A tall toy robot is closed in front and behind by two equal panels, which also carry its ornaments.

- Each panel is welded to the edge of a PETG strip, 1.5 mm thick, that forms the sides and roof. The strip's outside is an arch 35 mm wide and 59 mm high, with upper corners of 15 mm radius, open below. The panel must cover the strip's edge.
- Measured from the middle of the panel's lower edge: a mouth 29 mm wide reaches from 29.1 to 38.9 mm up, and a band covers the full width from 16.8 to 28.3 mm. Both are welded on.
- The joint over the roof should look sewn.
- Everything is drawn by hand on flat paper templates with a 3D pen, in beads about 1.8 mm wide.
- 10,000 a year.

The panel repeats the strip's outline, 35 × 59 mm, so it covers the edge and the weld can run along the corner. It is PETG, like the strip, and is drawn flat side down.

An outline 1.4 mm wide is laid first and gives a clean edge to weld to. One bead then fills it in 18 upright runs, at a pitch of just under 1.8 mm, without lifting the pen. The panel is 1.5 mm thick with grooves 0.5 mm deep, which leaves a closed sheet of 1 mm behind the runs.

For the sewn look, 13 short stitches of 3.8 × 2.4 mm follow the outline at a pitch of 3.9 mm. The row is about 50 mm long, enough to go over the roof and both rounded shoulders. The stitches stand 0.5 mm proud. They end well above the mouth's top edge, so mouth and band lie on the plain beads.

CAD program (CadQuery, mm):

```python
"""Front or back panel of the tall robot, flat side down on z = 0. Y is the height above the ground the robot stands on, so the middle of the panel's lower edge is at (0, 15)."""

import math
import cadquery as cq

DRUM_TOP = 43.5
BEAD, BEAD_GAP, BEAD_R, RIM_W, RIM_R, CORNER_R = 1.8, 0.1, 0.75, 1.4, 0.65, 0.8
PANEL_T, GROOVE = 1.5, 0.5
SEAM_T, STITCH, STITCH_PITCH, STITCHES = 2.0, (3.8, 2.4), 3.9, {"lime": 7, "orange": 15, "yellow": 13}
BODY_H = 30
BODY_TOP = DRUM_TOP + PANEL_T
BODY_BOTTOM = BODY_TOP - BODY_H
YELLOW_BODY = (35, 30, 59)
YELLOW_CROWN_R = 15


def rounded_outline(by=0):
    """The outline of the round-topped face, so much further in."""
    half, bottom, top = YELLOW_BODY[0] / 2 - by, BODY_BOTTOM + by, BODY_BOTTOM + YELLOW_BODY[2] - by
    low, high = max(CORNER_R - by, BEAD_GAP), max(YELLOW_CROWN_R - by, BEAD_GAP)
    return (
        cq.Workplane("XY")
        .moveTo(-half + low, bottom)
        .lineTo(half - low, bottom)
        .tangentArcPoint((half, bottom + low), relative=False)
        .lineTo(half, top - high)
        .tangentArcPoint((half - high, top), relative=False)
        .lineTo(-half + high, top)
        .tangentArcPoint((-half, top - high), relative=False)
        .lineTo(-half, bottom + low)
        .tangentArcPoint((-half + low, bottom), relative=False)
        .close()
    )


def filling(by):
    """The bead that fills the outline, running up and down, and the radius of its crown."""
    border = [[edge.positionAt(k / 16) for k in range(17)] for edge in rounded_outline(by).val().Edges()]
    width = YELLOW_BODY[0] - 2 * by
    count = 2 * round(width / BEAD / 2)
    pitch = width / count
    half = (pitch - BEAD_GAP) / 2

    def reach(k):
        """Between which heights the turn from run k to the next may have its middle."""
        x = -width / 2 + (k + 1) * pitch
        spans = [[a.y + (b.y - a.y) * (at - a.x) / (b.x - a.x) for edge in border for a, b in zip(edge, edge[1:]) if (a.x <= at) != (b.x <= at)]
                 for at in (x - 0.6 * pitch, x + 0.6 * pitch)]
        return max(map(min, spans)) + 0.95 * pitch, min(map(max, spans)) - 0.95 * pitch

    turns = [reach(k) for k in range(count - 1)]
    ends = [turns[0][0] - pitch / 2, *(turn[1 - k % 2] for k, turn in enumerate(turns)), turns[-1][0] - pitch / 2]
    xs = [-width / 2 + (k + 0.5) * pitch for k in range(count)]

    # Out along one side of the bead
    bead = cq.Workplane("XY").moveTo(xs[0] - half, ends[0])
    for k in range(count):
        up = 1 - 2 * (k % 2)
        bead = bead.lineTo(xs[k] - up * half, ends[k + 1])
        if k < count - 1:
            bead = bead.threePointArc(
                (xs[k] + pitch / 2, ends[k + 1] + up * (pitch / 2 + up * half)),
                (xs[k + 1] + up * half, ends[k + 1]),
            )
    bead = bead.threePointArc((xs[-1], ends[-1] - half), (xs[-1] - half, ends[-1]))

    # and back along the other
    for k in reversed(range(count)):
        up = 1 - 2 * (k % 2)
        bead = bead.lineTo(xs[k] + up * half, ends[k])
        if k > 0:
            bead = bead.threePointArc(
                (xs[k] - pitch / 2, ends[k] - up * (pitch / 2 + up * half)),
                (xs[k - 1] - up * half, ends[k]),
            )
    bead = bead.threePointArc((xs[0], ends[0] - half), (xs[0] - half, ends[0])).close()
    return bead, min(half - BEAD_GAP / 2, BEAD_R + BEAD_GAP / 2)


# A traced panel: its outline, and the bead that fills it
plate = rounded_outline(RIM_W / 2).extrude(PANEL_T - GROOVE)
border = (
    rounded_outline().extrude(PANEL_T)
    .cut(rounded_outline(RIM_W).extrude(PANEL_T))
    .faces(">Z").edges().fillet(RIM_R)
)
beads, radius = filling(RIM_W + BEAD_GAP)
beads = beads.extrude(PANEL_T).faces(">Z").edges().fillet(radius)
piece = plate.union(border).union(beads)

# Stitches along the rim, spread evenly from the middle of the crown
stitch = (
    cq.Workplane("XY")
    .box(*STITCH, SEAM_T, centered=(True, True, False))
    .edges("|Z").fillet(STITCH[1] / 2 - BEAD_GAP)
    .faces(">Z").edges().fillet(STITCH[1] / 2 - 2 * BEAD_GAP)
)
stitches = STITCHES["yellow"]
rim_r = YELLOW_CROWN_R - (STITCH[1] / 2 + 2 * BEAD_GAP)
flat = YELLOW_BODY[0] / 2 - YELLOW_CROWN_R
crown_y = BODY_BOTTOM + YELLOW_BODY[2] - YELLOW_CROWN_R
for k in range(stitches):
    along = (k - (stitches - 1) / 2) * STITCH_PITCH
    x = max(-flat, min(flat, along))
    angle = math.degrees((along - x) / rim_r)
    piece = piece.union(
        stitch.translate((0, rim_r, 0)).rotate((0, 0, 0), (0, 0, 1), -angle).translate((x, crown_y, 0))
    )

result = piece
```
